A toy robot's left forearm has a glowing blue panel, lit by one 3 mm LED. This part is the panel.

The forearm's shell has a six-sided opening. Its corners, with x up the arm's height and y ahead of the elbow, are (10.3, 24.5), (5.5, 11.5), (−3.8, 10.3), (−10, 21), (−6.3, 33) and (5.3, 35.5), each rounded from 1 mm along its sides, which gives radii of 1.2 to 2.4 mm; the opening is 0.2 mm larger all round. Inside, a flat seat runs round it, in a recess 1.35 mm wider than those corners. From the seat, the curved outer skin rises to about 8 mm at its crown, and the panel should follow it. The LED comes from inside at (0, 22.5), and its leads bend away behind. Children will press on the panel, and it mustn't come out. 60,000 a year.

Pulling is met by a flange: it is 1.2 mm wide and 1.4 mm thick, lies on the seat from inside and is glued there. Pressing pushes the flange off its seat, so the glue alone carries it. The flange laps the seat by 1 mm, which gives about 73 mm² of glue. A thumb's 50 N puts 0.7 N/mm² on it, or about 1.8 N/mm² near the panel's edge; an acrylic adhesive for polycarbonate and the shell's ABS holds 5 or more. The glue must run unbroken all round.

Blue polycarbonate takes knocks and lets the light through. A solid block 8 mm high would sink as it cools, so the panel is a hollow cap with a face of 1.8 mm and side walls of about 1.5 mm. It follows the shell's curve and stands 0.1 mm proud. The sides have 0.6° of draft and fit the opening with 0.2 mm all round.

A post of 5.6 mm stands inside the cap. Its 3.1 mm bore takes the LED close under the face, and a drop of glue keeps it there, so no separate holder is needed.

Grooves 0.6 mm wide and about 0.3 mm deep cross the face every 3 mm. They scatter the light and give the panel its grid.

CAD program (CadQuery, mm):

```python
"""Forearm lens. x and y are the brief's; z = 0 is the flange's back, 1.4 mm inside the seat.
ELBOW_GUARD is the shell's outer skin, in whose own coordinates the seat lies at z = 17; the finished lens is moved down from there."""

import math
import cadquery as cq


def slope(degrees):
    return math.tan(math.radians(degrees))


WALL = 1.7
DRAFT = 1.2
LOFT_SECTIONS = 20
ROOT = 0.5  # radius at the roots of ribs and bosses; walls meet inside in a radius of half the wall
ELBOW_GUARD = ((-10.5, -11.5, -1, 10.5, 23, 4, 4), (-6, -15.5, -1, 12.7, 25, 4, 4), (1, -16.5, -1, 13, 25.6, 4, 4), (9, -16.8, -1, 13, 25.6, 3.7, 3.7), (14, -17.6, -1, 14.5, 25.3, 3.2, 3.3),
               (26, -19, -1.5, 15.5, 24.6, 2.6, 2.7), (42, -15, -2, 11, 21, 2.2, 2.2))
ARM_LENS, ARM_LENS_SEAT, ARM_LED = ((10.3, 24.5, 1), (5.5, 11.5, 1), (-3.8, 10.3, 1), (-10, 21, 1), (-6.3, 33, 1), (5.3, 35.5, 1)), 17, (0, 22.5)


def arch(y, x0, crest, x1, high, n0, n1, lean, shear):
    """A section from x0 over its crest to x1. n0, n1: how full each side is (2 an ellipse, 5 nearly square)."""
    fine = []
    for k in range(401):
        t = k * math.pi / 400
        n, half = (n1, x1 - crest) if k < 200 else (n0, x0 - crest)
        z = high * math.sin(t) ** (2 / n) if 0 < k < 400 else 0
        x = crest + (half - math.copysign(min(lean * z, 0.6 * abs(half)), half)) * abs(math.cos(t)) ** (2 / n)
        fine.append(cq.Vector(x, y + shear * z, z))
    run = [0.0]
    for a, b in zip(fine, fine[1:]):
        run.append(run[-1] + (b - a).Length)
    points = [fine[0]]
    for k in range(1, 14):
        s = run[-1] * k / 14
        i = sum(r <= s for r in run) - 1
        points.append(fine[i] + (fine[i + 1] - fine[i]) * ((s - run[i]) / (run[i + 1] - run[i])))
    points.append(fine[-1])
    ways = [cq.Vector(-lean, way * shear, way).normalized() * (run[-1] / 14) for way in (1, -1)]
    return cq.Edge.makeSpline(points, tangents=ways, parameters=list(range(15)), scale=False)


def even(rows, count):
    """Rows at even steps, on curves that pass through the given ones and never overshoot them."""
    steps = [math.hypot(b[0] - a[0], max(abs(v - u) for u, v in zip(a[1:5], b[1:5]))) for a, b in zip(rows, rows[1:])]
    rates = [[(v - u) / h for u, v in zip(a, b)] for a, b, h in zip(rows, rows[1:], steps)]
    slopes = [rates[0], *([2 * p * q / (p + q) if p * q > 0 else 0 for p, q in zip(a, b)] for a, b in zip(rates, rates[1:])), rates[-1]]
    out = []
    for i in range(count):
        s, k = i * sum(steps) / (count - 1), 0
        while k < len(steps) - 1 and s > steps[k]:
            s, k = s - steps[k], k + 1
        t, h = s / steps[k], steps[k]
        out.append([(1 + 2 * t) * (1 - t) ** 2 * a + t * (1 - t) ** 2 * h * p + t * t * (3 - 2 * t) * b + t * t * (t - 1) * h * q
                    for a, b, p, q in zip(rows[k], rows[k + 1], slopes[k], slopes[k + 1])])
    return out


def row_at(rows, y):
    k = min(max(sum(r[0] <= y for r in rows), 1), len(rows) - 1)
    return [a + (b - a) * (y - rows[k - 1][0]) / (rows[k][0] - rows[k - 1][0]) for a, b in zip(rows[k - 1], rows[k])]


def body(rows, w):
    """A smooth solid along Y through rows (y, x0, crest, x1, height, n0, n1), moved inward by w."""
    rows = even(rows, 60)
    moved = []
    for k, r in enumerate(rows):
        a, b = rows[max(k - 3, 0)], rows[min(k + 3, 59)]
        step = [w * min(math.hypot(1, (b[i] - a[i]) / (b[0] - a[0])), 3.5) for i in (1, 3, 4)]
        x0, x1 = min(r[1] + step[0], r[2] - 0.8), max(r[3] - step[1], r[2] + 0.8)
        moved.append([r[0], x0, r[2], x1, max(r[4] - step[2], 0.8), *r[5:]])
    y0, y1 = rows[0][0] + max(w, 0), rows[-1][0] - max(w, 0)
    rows = [row_at(moved, y0), *(r for r in moved if y0 + 0.1 < r[0] < y1 - 0.1), row_at(moved, y1)]
    rows, sections = even(rows, LOFT_SECTIONS), []
    for k, r in enumerate(rows):
        a, b = rows[max(k - 1, 0)], rows[min(k + 1, len(rows) - 1)]
        steep = min(math.hypot(1, max(abs(b[1] - a[1]), abs(b[3] - a[3])) / (b[0] - a[0])), 4)
        over = arch(*r, slope(2 * DRAFT) * steep, slope(DRAFT) * (1 - 2 * k / (len(rows) - 1)) ** 3)
        chord = cq.Edge.makeLine(over.endPoint(), over.startPoint())
        sections.append(cq.Wire.assembleEdges([over, chord]))
    return cq.Solid.makeLoft(sections)


def inset(outline, w):
    """A polygon moved inward by w, corners mitred."""
    turn = math.copysign(1, sum(a[0] * b[1] - b[0] * a[1] for a, b in zip(outline, [*outline[1:], outline[0]])))
    moved = []
    for k, (x, y, c) in enumerate(outline):
        here = cq.Vector(x, y)
        a = (here - cq.Vector(*outline[k - 1][:2])).normalized()
        b = (cq.Vector(*outline[(k + 1) % len(outline)][:2]) - here).normalized()
        bend = a.cross(b).z
        shift = (b - a) * (w * turn / bend)
        moved.append((x + shift.x, y + shift.y, c - turn * w * bend / (1 + a.dot(b))))
    return moved


def rim(outline, z):
    """A closed wire through an outline's corners at height z. The third number rounds its corner by that much along each side."""
    corners, marks = [cq.Vector(x, y, z) for x, y, _ in outline], []
    for k, (p, c) in enumerate(zip(outline, corners)):
        sides = [q - c for q in (corners[k - 1], corners[(k + 1) % len(corners)])]
        marks.append([c + s.normalized() * p[2] for s in sides])
    edges = []
    for k, (a, b) in enumerate(marks):
        edges += [cq.Edge.makeTangentArc(a, corners[k] - a, b), cq.Edge.makeLine(b, marks[(k + 1) % len(marks)][0])]
    return cq.Wire.assembleEdges(edges)


def slab(outline, z0, z1, w=0.0, draft=DRAFT):
    """The outline raised from z0 to z1 less w. It narrows upward by draft."""
    return cq.Solid.makeLoft([rim(inset(outline, w + (z - z0) * slope(draft)), z) for z in (z0, z1 - w)], True)


# A cap with a diffusing grid, a flange, and a socket for its LED.
grid = (
    cq.Workplane("XY", origin=(0, 23.5, 18)).rarray(1, 3, 1, 8).rect(24, 0.6).extrude(12)
    .union(cq.Workplane("XY", origin=(0.5, 23, 18)).rarray(3, 1, 6, 1).rect(0.6, 30).extrude(12))
)
skin = (
    cq.Workplane(obj=body(ELBOW_GUARD, -0.1))
    .intersect(slab(ARM_LENS, ARM_LENS_SEAT - 0.5, 60, draft=DRAFT / 2))
    .cut(grid.cut(body(ELBOW_GUARD, 0.2)))
    .union(slab(ARM_LENS, ARM_LENS_SEAT - 1.4, ARM_LENS_SEAT - 1.2, -1.2))
)

hollow = (
    cq.Workplane(obj=body(ELBOW_GUARD, WALL))
    .intersect(slab([(x, y, 1) for x, y, _ in inset(ARM_LENS, 1.5)], ARM_LENS_SEAT - 1.4, 30))
    .faces(">Z").edges().fillet(1.5 / 2)
)

# The LED's boss, rounded where it meets the cap
high = 60 - ARM_LENS_SEAT
boss = cq.Solid.makeCone(5.6 / 2, 5.6 / 2 + high * slope(DRAFT / 2), high, cq.Vector(*ARM_LED, ARM_LENS_SEAT))
room = (
    hollow.cut(boss)
    .edges(cq.selectors.BoxSelector((-4, 18.5, 20), (4, 26.5, 26), boundingbox=True))
    .fillet(ROOT)
)
socket = (
    cq.Workplane("XZ", origin=(*ARM_LED, ARM_LENS_SEAT))
    .polyline([(0, -1), (1.55, -1), (1.55, 2.8), (1.3, 5.5), (0, 5.5)])
    .close()
    .revolve(360, (0, 0, 0), (0, 1, 0))
)

result = skin.cut(room.union(socket)).translate((0, 0, 1.4 - ARM_LENS_SEAT))
```
